This is the moving member of a boom's 300 mm extension. Datum is its rear end, with the extension drawn in.

A bronze nut with an M12 × 1 thread, 16 mm long, screws into the rear; its 8 mm lead screw runs on inside, with a 10.8 mm guide bush on its tip. Around the rear end sits a 20 mm long plastic piston of 16 mm bore, pressed on. A fixed bush of 18.2 mm bore guides the member from 376 to 413 mm. In it a fixed key, 5.95 mm wide, reaches in from below to 7 mm from the axis between 379 and 407 mm, and must stop the member from turning under 2.7 Nm. The wrist block takes the front 11 mm and a level 4 mm cross pin at 421.5 mm.

Fully out, bending at the bush is 12 Nm. Allow 4 mm of overrun. Ten a year.

A light tube that slides in bronze can be bought almost finished. I saw 18 × 11 mm drawn tube of 6061-T6 to 427 mm and anodise it for wear.

The 11 mm bore guides the screw's tip bush. The 3.5 mm wall leaves room for a keyway 6 mm wide and 2.2 mm deep, with 1.3 mm under it. The keyway lies on the underside, and the section left there bears 12 Nm with 12,000 × 9.1 / 3,630 = 30 MPa.

The keyway starts 72 mm from the rear. At full stroke its end is still 7 mm from the key, which covers the overrun. It is open at the front, so the tube can be fitted past the key.

The rear 20 mm is turned a little under 16 mm and knurled up to 16.08 mm to grip the piston. Inside, it is bored and threaded M12 × 1 for 18 mm. A 4 mm hole crosses the tube 5.5 mm from the front end.

CAD program (build123d, mm):

```python
"""Slide tube. Its rear end is z = 0 and its underside faces -Y; the stations below count from 140 mm behind the rear end."""

from build123d import *

EDGE = 0.4
TIGHT_POM = 0.08
OVERRUN = 4
EXTENSION = 300
GUIDE_END = 550
FRONT_BUSH_L = 34
KEY_W = 6
KEY_L = 28
KEY_DEPTH = 2.2
SLIDE_D, SLIDE_BORE, SLIDE_AT, SLIDE_END, SLIDE_SEAT, NUT_THREAD, PISTON_L = 18, 11, 140, 567, 16, 12, 20
SLIDE_NUT = (18, 4, 16)
END_PIN = (4, 26)
END_PIN_AT = 561.5
DOWN = (Align.CENTER, Align.CENTER, Align.MAX)


def section(outside, inside=None, edge=EDGE):
    """Half section of a turned piece from z = 0, as (diameter, to z) steps; outer corners are chamfered."""
    def steps(rows):
        return [p for (d, z), z0 in zip(rows, [0, *(z for _, z in rows)]) for p in ((d / 2, z0), (d / 2, z))]
    corners = steps(outside) + steps(inside or [(0, outside[-1][1])])[::-1]
    points = []
    for before, here, after in zip(corners[-1:] + corners, corners, corners[1:] + corners[:1]):
        a, b = Vector(*here) - Vector(*before), Vector(*after) - Vector(*here)
        if here[0] and edge and a.cross(b).Z > 0 and min(a.length, b.length) > 2.2 * edge:
            points += [Vector(*here) - a.normalized() * edge, Vector(*here) + b.normalized() * edge]
        else:
            points.append(Vector(*here))
    return Plane.XZ * Face(Wire.make_polygon(points))


def mouth(point, way):
    """The place of a hole that opens at the point and looks that way."""
    return Plane(point, z_dir=way).location


def bored(d, depth):
    Cylinder(d / 2, depth, align=DOWN, mode=Mode.SUBTRACT)


KEY_AT = GUIDE_END - FRONT_BUSH_L / 2
KEYWAY = (KEY_AT - KEY_L / 2 - EXTENSION - OVERRUN, SLIDE_END + KEY_W)  # open at the front

length = SLIDE_END - SLIDE_AT
with BuildPart() as tube:
    revolve(section([(SLIDE_SEAT + TIGHT_POM, PISTON_L), (SLIDE_D, length)], [(SLIDE_BORE, length)]), Axis.Z)
    with Locations(mouth((0, 0, 0), (0, 0, -1))):
        bored(NUT_THREAD, SLIDE_NUT[2] + 2)
    with BuildSketch(Plane.XZ.offset(SLIDE_D / 2)), Locations((0, sum(KEYWAY) / 2 - SLIDE_AT)):
        SlotCenterToCenter(KEYWAY[1] - KEYWAY[0], KEY_W, rotation=90)
    extrude(amount=-KEY_DEPTH, mode=Mode.SUBTRACT)
    with Locations(mouth((0, 0, END_PIN_AT - SLIDE_AT), (1, 0, 0))):
        Hole(END_PIN[0] / 2)

result = tube.part
```
